The turning upper half of a layout instrument needs a frame that joins its vertical and its horizontal axis. Heights count from the face on which the waist cover is screwed, distances from the vertical axis. Two bearings, 32 mm outside and 7 mm wide, have their undersides at 7 and 30 mm. The horizontal axis lies at 106 mm: a 25 mm bearing cartridge on each side, its flange seated 38 mm out. Between the sides, 60 mm stays free for the head and its covers; lower down, from 44.5 to 49.5 mm, a worm wheel of 61 mm lies between them on the vertical axis and must clear both. Boards stand 67.5 mm out: 48 x 132 mm on the right, centred at 74 mm; 44 x 40 and 36 x 22 mm on the left, at 31 and 126 mm. Both axis drives, sensors, covers and grips are also carried. All of it fits inside covers of 89.5 mm radius and 155 mm height. The 3.2 kg instrument is lifted by its grips, and a knock puts 250 N on the frame. The axes must stay square to a few seconds of arc. 2,000 a year.

A frame bolted from plates could shift at its joints, and a few seconds of arc is all there is. So deck, hub and both uprights are one die-casting in A380, which 2,000 a year justifies.

- **Uprights:** trays that open outwards, so one slide on each side forms the tray and its board posts. Their webs are 2.6 mm thick and lean by 0.85° for the die; the trays' walls taper from about 3.4 mm at the web to 1.9 mm at the rim. The deck falls by 0.8° outside the webs to free the slides.
- **Hub:** a rib runs from it to both webs, so the bearings and the uprights hold each other.
- **Machining:** the 32 mm bore is cut from below in one pass, up to a 2 mm shoulder that holds the upper bearing. The two 25 mm bores are cut in line, in the same clamping, because that makes the axes square.
- **Fixings:** 64 tapped holes sit in the deck and in cast posts, pads and ribs, so no brackets are needed. Four windows lighten the deck.

CAD program (CadQuery, mm):

```python
"""U-frame. Z counts from the instrument's feet: the face for the waist cover, from which the brief counts, lies at z = 58."""

import math
import cadquery as cq

TILT_Z = 164
PLUG_X = 60
PLUG_Z = (90.5, 175.5)
BUBBLE_Y = 83
LUG_Z, LUG = 156.5, (9, 3)  # grips and inner covers are screwed to the frame at this height; width and thickness of a grip's lugs
WELL_X = 48
RING_SCREW_R = 77
PAN_BEARING, PAN_BEARING_Z = (20, 32, 7), (65, 88)  # 6804
PAN_TRACK = 32.5
TILT_TRACK = 19
PAN_WHEEL_Z = (102.5, 107.5)
RETAINER_SCREW_R = 20
WAVE_WASHER_HIGH = 1.6  # working height, as drawn
HUB_MOUTH_Z = PAN_BEARING_Z[0] - WAVE_WASHER_HIGH  # this washer lies on the retainer, and preloads both bearings through the lower outer ring, which slides in the hub
DECK_R, DECK_Z, DECK_FALL, PAD_Z = 89.3, (58, 61.2), 0.8, 62.5
DECK_WINDOWS = [(x, y) for x in (-47, 47) for y in (-47, 47)]
HUB_D, HUB_TOP, HUB_HOLE, HUB_RECESS = 39, 97, 28, 24
WEB_X, WEB_T, WEB_LEAN = 30.6, 2.6, 0.85
TRAY_X, TRAY_Y, TRAY_TOP, TRAY_T, TRAY_DRAFT = 66, (19, 39), 200, 2.2, (1, 1.7)
BOARD_X = TRAY_X + 1.5  # the boards' posts stand proud of the trays' rims
TRAY_FLARE = {1: (121, 129), -1: (97, 105)}  # where the right and the left upright widen
SEAT_Y, BOSS_X = (19, 42), 38  # where the covers and the cartridges bear
MAST = (18, -39.5)
MAST_Z = 109
CARTRIDGE_D = 25
CARTRIDGE_FLANGE = 35
CARTRIDGE_SCREW_R = 15
TILT_WHEEL_X = (49, 55)
READER_X = 56
PAN = dict(module=0.5, teeth=120, worm=10, base=(19, 14.5), slab=(14.5, 6.5, 26.5), pivot=(5, 22), stop=(-10, -17))
TILT = dict(module=0.4, teeth=90, worm=8, pivot=(4, 24), stop=(-7.7, -12))
PIVOT_SCREW, STOP_SCREW = (5, 4, 5, 8, 4), (4, 3, 4, 6, 3)  # shoulder, thread, its length, head, its height
STOP_LIFT = 0.25
MESH_IN = 0.04
WORM_SPRING = dict(x=-3, deep=6)
SENSOR_Y, SENSOR_SCREWS = -57, [(-15, -6), (-15, 6), (15, 0)]
BUBBLE_SCREWS = [(-11, 0), (11, 0)]
DRIVER_BOARD = dict(holes=[(-9, -16), (9, -16), (13, 16), (-13, 16)])
MAIN_BOARD = dict(holes=[(-9, -59), (9, -59), (-9, -16), (9, -16), (-19, 58), (19, 58)])
READER_BOARD = dict(holes=[(-7.5, 7.5), (7.5, 7.5)])
LINK_BOARD = dict(holes=[(-13.5, 6), (5.5, 6)])
DRIVER_BOARD_Z = 89
MAIN_BOARD_Z = 132
LINK_BOARD_Z = 184
UP = (0, 0, 1)
XY = cq.Plane.XY()
PITCH = {2: 0.4, 2.5: 0.45, 3: 0.5, 4: 0.7}


def tan(degrees):
    return math.tan(math.radians(degrees))


def polar(r, degrees):
    return r * math.cos(math.radians(degrees)), r * math.sin(math.radians(degrees))


def circle_of(r, count, first=0):
    return [polar(r, first + k * 360 / count) for k in range(count)]


def outline(points, plane):
    """A closed wire of straight lines; a third number is the radius of that corner. The first corner is sharp."""
    path = cq.Workplane(plane).moveTo(*points[0])
    for before, here, after in zip(points, points[1:], [*points[2:], points[0]]):
        if len(here) > 2:
            p, r = cq.Vector(*here[:2]), here[2]
            a, b = ((cq.Vector(*q[:2]) - p).normalized() for q in (before, after))
            half = a.getAngle(b) / 2
            start, end = (p + way * (r / math.tan(half)) for way in (a, b))
            middle = p + (a + b).normalized() * (r / math.sin(half) - r)
            path = path.lineTo(start.x, start.y).threePointArc((middle.x, middle.y), (end.x, end.y))
        else:
            path = path.lineTo(*here)
    return path.close().val()


def turn(points):
    """Revolves the half section (r, z) about Z."""
    return cq.Workplane("XZ").polyline(points).close().revolve(360, (0, 0, 0), (0, 1, 0))


def posts(places, d, root, tip, draft=1.5, plane=XY):
    """Drafted posts or cored holes from root to tip along the plane's normal, d across at the tip."""
    way, length = plane.zDir * math.copysign(1, tip - root), abs(tip - root)
    feet = [plane.toWorldCoords((*p, root)) for p in places]
    if draft:
        solids = [cq.Solid.makeCone(d / 2 + length * tan(draft), d / 2, length, foot, way) for foot in feet]
    else:
        solids = [cq.Solid.makeCylinder(d / 2, length, foot, way) for foot in feet]
    return cq.Workplane().newObject(solids)


def beyond(plane):
    """The space on the side to which the plane's normal points."""
    return cq.Workplane(plane).rect(500, 500).extrude(250)


def taps(places, level, along, d, depth, through=False, plane=XY):
    """Tapped holes as (mouth, direction, thread, depth, through)."""
    return [(plane.toWorldCoords((*p, level)).toTuple(), (plane.zDir * along).toTuple(), d, depth, through) for p in places]


def tap(body, holes):
    """Cuts tapped holes; a blind one is drilled three pitches deeper."""
    threads, drilled = [], []
    for mouth, along, d, depth, through in holes:
        along = cq.Vector(*along)
        start = cq.Vector(*mouth) - along * 0.2
        threads.append(cq.Solid.makeCylinder(d / 2, depth + 0.2 + 0.2 * through, start, along))
        if not through:
            drilled.append(cq.Solid.makeCylinder((d - PITCH[d]) / 2, depth + 0.2 + 3 * PITCH[d], start, along))
    for cutters in (threads, drilled):
        body = body.cut(cq.Workplane().newObject(cutters))
    return body


LEFT = cq.Plane((0, 0, TILT_Z), (0, -1, 0), (-1, 0, 0))
RIGHT = cq.Plane((0, 0, TILT_Z), (0, 1, 0), (1, 0, 0))
PAN_WORM = cq.Plane((0, (PAN["module"] * PAN["teeth"] + PAN["worm"]) / 2 - MESH_IN, sum(PAN_WHEEL_Z) / 2), (0, -1, 0), (-1, 0, 0))
TILT_WORM = cq.Plane((-sum(TILT_WHEEL_X) / 2, MESH_IN - (TILT["module"] * TILT["teeth"] + TILT["worm"]) / 2, TILT_Z), (0, 1, 0), UP)
DRIVER_PLANE, LINK_PLANE = (cq.Plane((-BOARD_X, 0, z), (0, -1, 0), (-1, 0, 0)) for z in (DRIVER_BOARD_Z, LINK_BOARD_Z))
MAIN_PLANE = cq.Plane((BOARD_X, 0, MAIN_BOARD_Z), (0, 1, 0), (1, 0, 0))
READERS = [*(cq.Plane((0, s * PAN_TRACK, PAD_Z), (s, 0, 0), UP) for s in (-1, 1)), *(cq.Plane((READER_X, 0, TILT_Z + s * TILT_TRACK), (0, s, 0), (1, 0, 0)) for s in (-1, 1))]
WELLS = [cq.Plane((0, s * BUBBLE_Y, DECK_Z[1]), (-s, 0, 0), UP) for s in (-1, 1)]  # the bubble in front
SENSOR_PLANE = cq.Plane((0, SENSOR_Y, PAD_Z), (1, 0, 0), UP)


def seen_from(plane, owner, places):
    """Places on the plane owner, in the x and y of the plane."""
    return [plane.toLocalCoords(owner.toWorldCoords(p)).toTuple()[:2] for p in places]


RETAINER_SCREWS = circle_of(RETAINER_SCREW_R, 4, 45)
RING_SCREWS = [polar(RING_SCREW_R, a) for a in (0, 72, 108, 180, 252, 288)]
CARTRIDGE_SCREWS = [polar(CARTRIDGE_SCREW_R, a) for a in (35, 145, 270)]
WELL_SEAT_Y = SEAT_Y[1] + (PLUG_X - WELL_X) * tan(TRAY_DRAFT[0])
PAN_NUT_Z = PAN_BEARING_Z[1] + PAN_BEARING[2]


def spring_foot(drive):
    return WORM_SPRING["x"], 0, drive["slab"][2] - WORM_SPRING["deep"]


def web_plane(side, offset=0):
    """The inner face of an upright's web."""
    return cq.Plane((side * (WEB_X + offset), 0, DECK_Z[1]), (0, 1, 0), (side, 0, -tan(WEB_LEAN)))


def deck_plane(side):
    """Outside the webs the deck falls, for the die's slides."""
    return cq.Plane((side * WEB_X, 0, DECK_Z[1]), (0, 1, 0), (side * tan(DECK_FALL), 0, 1))


def side_plane(side, x=0):
    return cq.Plane((side * x, 0, 0), (0, side, 0), (side, 0, 0))


def tray_outline(side, x, grow):
    (narrow, wide), (low, high) = TRAY_Y, TRAY_FLARE[side]
    half = [(narrow + grow, DECK_Z[0] + 1), (narrow + grow, low - 0.7 * grow, 5 - grow), (wide + grow, high - 0.7 * grow, 7 + grow), (wide + grow, TRAY_TOP + grow, 8 + grow)]
    return outline(half + [(-p[0], *p[1:]) for p in half[::-1]], side_plane(side, x))


def carrier_mounts(drive, worm_plane, plane):
    return seen_from(plane, worm_plane, [(x, 0, z) for x, z in (drive["pivot"], drive["stop"])])


PAN_POSTS, PAN_POST_Z = carrier_mounts(PAN, PAN_WORM, XY), PAN_WORM.origin.z - PAN["base"][0]
TILT_PADS = carrier_mounts(TILT, TILT_WORM, side_plane(-1))
CARRIER_SCREWS = ((PIVOT_SCREW, 0), (STOP_SCREW, STOP_LIFT))  # and how far the seat of each lies under the carrier's sole
PAN_READER_PADS = [p for reader in READERS[:2] for p in seen_from(XY, reader, READER_BOARD["holes"])]
TILT_READER_POSTS = [p for reader in READERS[2:] for p in seen_from(side_plane(1), reader, READER_BOARD["holes"])]
SENSOR_PADS = seen_from(XY, SENSOR_PLANE, SENSOR_SCREWS)
TRAY_POSTS = {1: seen_from(side_plane(1), MAIN_PLANE, MAIN_BOARD["holes"]), -1: seen_from(side_plane(-1), DRIVER_PLANE, DRIVER_BOARD["holes"]) + seen_from(side_plane(-1), LINK_PLANE, LINK_BOARD["holes"])}
RING_BOSS_Z = DECK_Z[0] + 5.5
FRAME_TAPS = [
    *taps(RETAINER_SCREWS, HUB_MOUTH_Z, 1, 2, 5.5), *taps(RING_SCREWS, DECK_Z[0], 1, 2.5, RING_BOSS_Z - DECK_Z[0], True),
    *taps(PAN_READER_PADS + SENSOR_PADS, DECK_Z[0], 1, 2, PAD_Z - DECK_Z[0], True),
    *taps([p for well in WELLS for p in seen_from(XY, well, BUBBLE_SCREWS)], DECK_Z[0], 1, 2, DECK_Z[1] - DECK_Z[0], True),
    *taps([MAST], MAST_Z, -1, 3, 5.5), *taps(TILT_READER_POSTS, READER_X, -1, 2, 5.5, plane=side_plane(1)),
    *(hole for post, pad, (screw, lower) in zip(PAN_POSTS, TILT_PADS, CARRIER_SCREWS) for hole in taps([post], PAN_POST_Z - lower, -1, screw[1], 6) + taps([pad], BOSS_X - lower, -1, screw[1], 6.2, True, side_plane(-1))),
    *(hole for side, axis in ((1, RIGHT), (-1, LEFT)) for hole in taps(TRAY_POSTS[side], BOARD_X, -1, 2.5, 5.5, plane=side_plane(side)) + taps(CARTRIDGE_SCREWS, BOSS_X, -1, 2, 6.2, True, axis)),
    *(((x * out, y * seat, z), (0, -y, 0), 2.5, 6.5, True) for x in (-1, 1) for y in (-1, 1) for out, seat, z in (*zip((PLUG_X, PLUG_X), SEAT_Y, PLUG_Z), (PLUG_X, SEAT_Y[1], LUG_Z), (WELL_X, WELL_SEAT_Y, LUG_Z)))]


def upright(side):
    """A tray that opens outward, with the bosses that its slide forms."""
    plane, root = side_plane(side), WEB_X - 2
    outer = [tray_outline(side, x, (PLUG_X - x) * tan(TRAY_DRAFT[0])) for x in (root, TRAY_X)]
    inner = [tray_outline(side, x, -TRAY_T - (PLUG_X - x) * tan(TRAY_DRAFT[1])) for x in (root, TRAY_X + 1)]
    room = cq.Workplane(obj=cq.Solid.makeLoft(inner, True)).intersect(beyond(web_plane(side, WEB_T)))
    room = room.faces("<X" if side > 0 else ">X").edges("not <Z").fillet(1.5)
    tray = cq.Workplane(obj=cq.Solid.makeLoft(outer, True)).cut(room)
    for y, z, width in ((SEAT_Y[0] - 3.5, PLUG_Z[0], 10.5), (SEAT_Y[1] - 2.5, PLUG_Z[1], 10.5), (SEAT_Y[1] - 2.5, LUG_Z, LUG[0])):  # ribs for the screws of covers and grips
        ribs = cq.Sketch().push([(-y, z), (y, z)]).rect(5 + 2 * (PLUG_X - root) * tan(TRAY_DRAFT[0]), width).reset().vertices().fillet(1.5)
        tray = tray.union(cq.Workplane(side_plane(side, root)).placeSketch(ribs).extrude(TRAY_X - root, taper=TRAY_DRAFT[0]))
    tray = tray.union(posts([(0, TILT_Z)], CARTRIDGE_FLANGE + 1.5, root, BOSS_X, 3, plane))
    tray = tray.union(posts(TRAY_POSTS[side], 5.5, root, BOARD_X, 1.2, plane))
    if side > 0:
        tray = tray.union(posts(TILT_READER_POSTS, 4.8, root, READER_X, 1.5, plane))
    else:
        for pad, (_, lower) in zip(TILT_PADS, CARRIER_SCREWS):
            tray = tray.union(posts([pad], 10, root, BOSS_X - lower, 3, plane))
        tray = tray.union(posts(seen_from(plane, PAN_WORM, [spring_foot(PAN)]), 8, root, WEB_X + 4, 3, plane))  # the pan worm's spring bears on this ear, the tilt worm's on the tray's top
    low = DECK_Z[0] + 0.5
    rib = [outline([(-w, low), (w, low), (w, low + high), (-w, low + high)], side_plane(side, x)) for x, w, high in ((root, 4.5, 5.7), (DECK_R - 3, 3.5, 4.8))]  # rib out to the rim
    tray = tray.union(cq.Workplane(obj=cq.Solid.makeLoft(rib, True)))
    tray = tray.intersect(beyond(web_plane(side)))
    return tray.cut(posts([(0, TILT_Z)], CARTRIDGE_D - 1.5, BOSS_X + 1, WEB_X, 2, plane))


def frame_casting():
    top, seat, hub = DECK_Z[1], HUB_MOUTH_Z, HUB_D / 2
    frame = turn([(0, DECK_Z[0]), (DECK_R - 0.15, DECK_Z[0]), (DECK_R, top), (0, top)])
    for side in (-1, 1):
        frame = frame.cut(beyond(deck_plane(side)))
    frame = frame.union(turn([(0, top), (HUB_RECESS + 3, top), (HUB_RECESS + 2.8, top + 3.5), (HUB_RECESS + 1, top + 5), (hub + 1.6, top + 5), (hub + 0.6, top + 6), (hub, HUB_TOP), (0, HUB_TOP)]))
    # bosses for the retainer's screws
    frame = frame.union(cq.Workplane(origin=(0, 0, top)).polarArray(RETAINER_SCREW_R - 1, 45, 360, 4).slot2D(10, 6.5).extrude(12, taper=2))
    # rib from the hub to both webs
    frame = frame.union(cq.Workplane(origin=(0, 0, top - 1)).rect(2 * WEB_X + 4, 4.2).extrude(PAN_BEARING_Z[1] - top, taper=1.5))
    for post, (screw, lower) in zip(PAN_POSTS, CARRIER_SCREWS):
        frame = frame.union(posts([post], screw[1] + 4, top, PAN_POST_Z - lower))
    frame = frame.union(posts([MAST], 6.2, top, MAST_Z, 1.2))
    frame = frame.union(posts(PAN_READER_PADS + SENSOR_PADS, 5, top, PAD_Z, 5))
    frame = frame.union(posts([p for p in RING_SCREWS if abs(p[0]) < WEB_X], 7, top, RING_BOSS_Z, 3))
    for side in (-1, 1):
        frame = frame.union(upright(side))
    frame = frame.cut(turn([(0, DECK_Z[0]), (HUB_RECESS + 0.3, DECK_Z[0]), (HUB_RECESS, seat), (PAN_BEARING[1] / 2 - 0.3, seat), (PAN_BEARING[1] / 2 - 0.9, PAN_NUT_Z), (HUB_HOLE / 2 + 0.2, PAN_NUT_Z), (HUB_HOLE / 2, HUB_TOP), (0, HUB_TOP)]))
    frame = frame.cut(posts(DECK_WINDOWS, 27, DECK_Z[0], top + 0.5, 5))
    # windows for the readers
    return frame.cut(cq.Workplane(origin=(0, 0, DECK_Z[0])).pushPoints([(0, -PAN_TRACK), (0, PAN_TRACK)]).rect(10, 8).extrude(top - DECK_Z[0]))


frame = frame_casting()
frame = frame.cut(turn([(0, HUB_MOUTH_Z), (PAN_BEARING[1] / 2 + 0.4, HUB_MOUTH_Z), (PAN_BEARING[1] / 2, HUB_MOUTH_Z + 0.4), (PAN_BEARING[1] / 2, PAN_NUT_Z), (0, PAN_NUT_Z)]))
frame = frame.cut(posts([(0, 0)], CARTRIDGE_D, -BOSS_X, BOSS_X, 0, RIGHT))
result = tap(frame, FRAME_TAPS)
```
